This frame carries the wells of a 384-well PCR plate and fits robot nests: 127.76 x 85.48 mm at the base, with a flange 2.41 high and at least 1.27 wide. The wells sit on a centred 24 x 16 grid at 4.5 pitch. Down from the deck's top, each seat is 3.68 across at 0, 3.6 at 1.2, then 3.97 widening to 4 at 1.6; rims rise 0.5 and tips hang 9.1, to stay 0.8 off the bench. A 111 x 75 block enters from below. Hooks 3.5 wide, 3 high, reaching 2.5 from the wall's face, enter level, two a side, 80 apart on long sides and 64.5 on short, and lift with 26 N; jaws squeeze with 26 N. Plates stack with 0.1 film on the rims, wells untouched. A keyed nest must refuse it half a turn round. One wall takes a 46 x 5 label. It sees -20 to 105 °C; we need a million yearly.

Flatness at 105 °C and a million a year point to injection moulded PC. The deck is 1.6 mm thick to match the seats, and its top is at 10.1, which leaves the tips 1.0 off the bench. The 1.3 skirt leans 3° for release and clears the block by at least 2 mm a side.

Hooks need openings, so eight windows, 4 mm wide at the sill, break through the skirt. They run out through the deck's edge, so the tool needs no slides. The label fits between them. Two corners cut 5.7 mm at one end key the nest.

For stacking, the foot drops over the skirt below with 0.28 play a side. Twelve ribs ending 0.4 above the base land on that deck and set the pitch at 9.7. That is exactly tip, film and rim (9.1 + 0.1 + 0.5), with nothing spare. Between counterbores only 0.5 mm of deck remains, the thinnest place to fill.

CAD program (CadQuery, mm):

```python
"""Frame."""

from math import radians, tan
import cadquery as cq

LENGTH, WIDTH = 127.76, 85.48
FLANGE_H = 2.41
COLUMNS, ROWS, PITCH = 24, 16, 4.5
CORNER_R = 2.5
CORNER_CUT = 5.7  # at A24 and P24; keys the plate against a half turn
FLANGE_W = 1.6
FLANGE_DRAFT = 2
SHOULDER_R = 1.0
SKIRT_R = 1.8
SKIRT_DRAFT = 3
SKIRT_T = 1.3
DECK_Z = 10.1
DECK_T = 1.6
DECK_R = 0.2
EDGE_R = 0.3
INSIDE_R = 0.8
FOOT_T = 1.7
STEP_Z = 1.4  # the skirt's underside, from which the ribs hang
RIB_T, RIB_PITCH = 0.8, 34
FILM_T = 0.1  # the thickest seal allowed for
WINDOW_W = 4  # at the sill
WINDOW_DEPTH = 1.4
WINDOW_DRAFT = 5
SILL_Z = 4.8
WINDOW_PITCH_X, WINDOW_PITCH_Y = 80, 64.5
HOLE_D = 3.6  # at its waist
HOLE_DRAFT = 2
COLLAR_D, COLLAR_H = 4, 0.4  # in a counterbore from below
RIM_H = 0.5
WELL_DEPTH = 9.2  # keeps tip and gate stub 1 above the base, as on an SBS plate
FLOOR_T = 0.3  # over the gate
GATE_STUB = 0.1
LEDGE = COLLAR_H - DECK_T  # heights in a well and its seat count from the top of the deck
TIP_Z = RIM_H - WELL_DEPTH - FLOOR_T
RIB_Z = DECK_Z + TIP_Z - GATE_STUB - FILM_T - RIM_H  # above the base
FRONT, RIGHT, BACK, LEFT = range(4)


def lean(height, angle):
    return height * tan(radians(angle))


def skirt_inset(z):
    """How far the skirt's outside lies inside the footprint at height z."""
    return FLANGE_W + lean(z - FLANGE_H, SKIRT_DRAFT)


def on_skirt(side, z, depth=0):
    """The middle of one of the four leaning walls at height z, facing out."""
    span = LENGTH if side in (LEFT, RIGHT) else WIDTH
    turn = cq.Location((0, 0, 0), (0, 0, 1), 90 * side)
    wall = cq.Location((0, skirt_inset(z) + depth - span / 2, z), (1, 0, 0), 90 - SKIRT_DRAFT)
    return cq.Workplane(cq.Plane(turn * wall))


def well_places():
    """The top of the deck on the axis of each well."""
    return cq.Workplane("XY", origin=(0, 0, DECK_Z)).rarray(PITCH, PITCH, COLUMNS, ROWS)


def plan(inset, radius, z):
    """The footprint with its two cut corners, drawn in by inset, at height z."""
    outline = (
        cq.Sketch()
        .rect(LENGTH - 2 * inset, WIDTH - 2 * inset)
        .vertices(">X")
        .chamfer(CORNER_CUT - inset + lean(inset, 45 / 2))
        .reset()
        .vertices()
        .fillet(radius)
        .reset()
    )
    return cq.Workplane("XY", origin=(0, 0, z)).placeSketch(outline)


def seat_profile():
    """Radius and height along a deck hole, from the underside to the top."""
    return [(COLLAR_D / 2, -DECK_T), (COLLAR_D / 2 - lean(COLLAR_H, HOLE_DRAFT), LEDGE),
            (HOLE_D / 2, LEDGE), (HOLE_D / 2 + lean(-LEDGE, HOLE_DRAFT), 0)]


def frame_outside():
    flange = plan(0, CORNER_R, 0).extrude(FLANGE_H, taper=FLANGE_DRAFT)
    flange = flange.faces(">Z").edges().fillet(SHOULDER_R)
    skirt = plan(FLANGE_W, SKIRT_R, FLANGE_H).extrude(DECK_Z - FLANGE_H, taper=SKIRT_DRAFT)
    body = flange.union(skirt)
    ledge = sorted(body.faces("|Z").vals(), key=lambda f: f.Center().z)[1]
    body = body.newObject(ledge.innerWires()[0].Edges()).fillet(EDGE_R)
    body = body.faces(">Z").edges().fillet(DECK_R)
    # The windows open upward through the deck's edge, so the tool needs no slides
    sill = WINDOW_W / 2
    top = sill + lean(DECK_Z, WINDOW_DRAFT)
    for side, pitch in enumerate((WINDOW_PITCH_X, WINDOW_PITCH_Y) * 2):
        for x in (-pitch / 2, pitch / 2):
            window = (
                on_skirt(side, SILL_Z, WINDOW_DEPTH)
                .polyline([(x - sill, 0), (x + sill, 0), (x + top, DECK_Z), (x - top, DECK_Z)])
                .close()
                .extrude(2 * WINDOW_DEPTH)
            )
            body = body.cut(window)
    return body


def frame_inside():
    step = skirt_inset(STEP_Z) + SKIRT_T
    foot = plan(FOOT_T, CORNER_R - FOOT_T, 0).extrude(STEP_Z, taper=FLANGE_DRAFT)
    foot = foot.faces(">Z").edges().fillet(EDGE_R)
    ribs = (
        cq.Workplane(cq.Plane(origin=(0, 0, STEP_Z), xDir=(1, 0, 0), normal=(0, 0, -1)))
        .rarray(RIB_PITCH, WIDTH, 4, 2)
        .rect(RIB_T, 2 * step)
        .rarray(LENGTH, RIB_PITCH, 2, 2)
        .rect(2 * step, RIB_T)
        .extrude(STEP_Z - RIB_Z, taper=FLANGE_DRAFT)
    )
    room = plan(step, INSIDE_R, STEP_Z).extrude(DECK_Z - DECK_T - STEP_Z, taper=SKIRT_DRAFT)
    room = room.faces(">Z").edges().fillet(EDGE_R)
    return foot.cut(ribs).union(room)


def deck_hole():
    return (
        cq.Workplane("XZ")
        .polyline([(0, -DECK_T), *seat_profile(), (0, 0)])
        .close()
        .revolve(360, (0, 0, 0), (0, 1, 0))
    )


outside, inside, hole = frame_outside(), frame_inside(), deck_hole().val()
holes = well_places().eachpoint(lambda place: hole.moved(place), True)

result = outside.cut(inside).cut(holes)
```
